Two of these sit at the ends of a roller that lifts and turns citrus of 70 mm and more, up to 0.7 kg. Measured from the roller's middle along its axle: the axle is 8 mm thick to a shoulder at 13.3, then 6 mm and knurled out to 27. The disc must grip there by itself. A guide cheek fills the space up to 13.

On its way up the disc passes through a cradle's opening from 14 to 32; within 17 mm of the axle, measured along the lane, the opening reaches out to 40. A fixed track, 28 to 31 out, lifts the roller from below, and a belt turns it at the same place. Rollers follow every 127 mm, and a fruit lies between two of them, so each roller bears about 7 N. It must not mark fruit, and has to stand juice and damp. 4,000 a year.

Fruit must not fall between two rollers. At 82 mm across they leave a gap of 45 mm, well under the smallest fruit. The rim runs from 17 to 26 mm out, which keeps 3 mm from the cradle on one side and 6 on the other, and its outer edge has a 1.5 mm radius.

Track and belt need something to work on, so a hub 32 mm across reaches out to 38.5 mm and covers the whole track. It rises through the wide part of the cradle's opening, with 1.5 mm to spare. It is a tube with walls of about 2.5 mm, like the rest of the disc, so that nothing sinks in the mould. The web is dished 4.5 mm inward and has six low ribs behind it.

The bore is 5.9 mm on the 6 mm knurl. Only 5.8 mm of it is straight, round 20 mm out, and both ends have draft. The boss stops on the axle's shoulder. Polypropylene in a two-plate mould is enough for these loads.

CAD program (FreeCAD, mm):

```python
"""Large outer disc."""

import FreeCAD as App
import Part
from FreeCAD import Vector
from math import radians, sin, tan

DRAFT = 1
AXLE_END_D = 6
AXLE_L = 54
AXLE_SHOULDER = 13.3
DISC_GRIP = 0.1
BORE_LEAD = 0.5
LAND_HALF, LAND_Z = 2.9, 20  # a moulded bore grips the knurl with a straight land, and has draft beyond it
DISC_WALL, DISC_RIBS, DISC_RIB_T, RIM_R = 2.5, 6, 1.4, 1.5
LARGE = dict(disc_r=41, disc_in=17, disc_out=26, dish_r=30, dish=4.5, hub_r=16, hub_end=38.5)


def slope(angle):
    return tan(radians(angle))


def outline(*corners):
    """A face through corners (u, v) or (u, v, radius)."""
    points = [Vector(c[0], 0, c[1]) for c in corners]
    ends, arcs = [], []
    for i, c in enumerate(corners):
        p = points[i]
        if len(c) > 2:
            a = (points[i - 1] - p).normalize()
            b = (points[(i + 1) % len(points)] - p).normalize()
            half = a.getAngle(b) / 2
            reach = c[2] / tan(half)
            middle = p + (a + b).normalize() * (c[2] / sin(half) - c[2])
            start, stop = p + a * reach, p + b * reach
            ends.append((start, stop))
            arcs.append(Part.Arc(start, middle, stop).toShape())
        else:
            ends.append((p, p))
            arcs.append(None)
    edges = []
    for i, arc in enumerate(arcs):
        if arc:
            edges.append(arc)
        edges.append(Part.LineSegment(ends[i][1], ends[(i + 1) % len(ends)][0]).toShape())
    return Part.Face(Part.Wire(edges))


def rectangle(x0, x1, half, z):
    return Part.makePolygon([Vector(x0, -half, z), Vector(x1, -half, z), Vector(x1, half, z), Vector(x0, half, z), Vector(x0, -half, z)])


size = LARGE

r, inner, face, dish_r, hub_r, end = (size[k] for k in ("disc_r", "disc_in", "disc_out", "dish_r", "hub_r", "hub_end"))
floor, wall, bore = face - size["dish"], DISC_WALL, (AXLE_END_D - DISC_GRIP) / 2
boss = bore + wall
land = [(bore + (abs(z - LAND_Z) - LAND_HALF) * slope(DRAFT), z) for z in (AXLE_L / 2, LAND_Z + LAND_HALF, LAND_Z - LAND_HALF, AXLE_SHOULDER + BORE_LEAD)]
back = [(bore + BORE_LEAD, AXLE_SHOULDER), (boss, AXLE_SHOULDER), (boss + 0.2, floor - wall, 0.8), (dish_r - 2, floor - wall), (dish_r + 1, face - wall),
        (r - 3.4, face - wall, 0.8), (r - 3.2, inner), (r - 1.3, inner, 0.7)]
front = [(r + 0.3, face, RIM_R), (dish_r, face, 2), (dish_r - 3, floor, 2), (hub_r, floor, 0.8), (hub_r - 0.25, end, 0.7)]
hub = [(hub_r - wall + 0.3, end, 0.7), (hub_r - wall, floor, 0.8), (boss + 0.2, floor, 0.8), (boss, AXLE_L / 2)]
disc = outline(*back, *front, *hub, *land).revolve(Vector(0, 0, 0), Vector(0, 0, 1), 360)

# ribs behind the dish, narrowing towards their free edge
rib_top = floor - 1
inset = (rib_top - inner) * slope(DRAFT)
rib = Part.makeLoft([rectangle(boss - 1, dish_r - 3, DISC_RIB_T / 2, rib_top),
                     rectangle(boss - 1 + inset, dish_r - 3 - inset, DISC_RIB_T / 2 - inset, inner)], True, True)
ribs = [rib.rotated(Vector(0, 0, 0), Vector(0, 0, 1), i * 360 / DISC_RIBS) for i in range(DISC_RIBS)]

result = disc.multiFuse(ribs).removeSplitter()
Part.show(result)
```
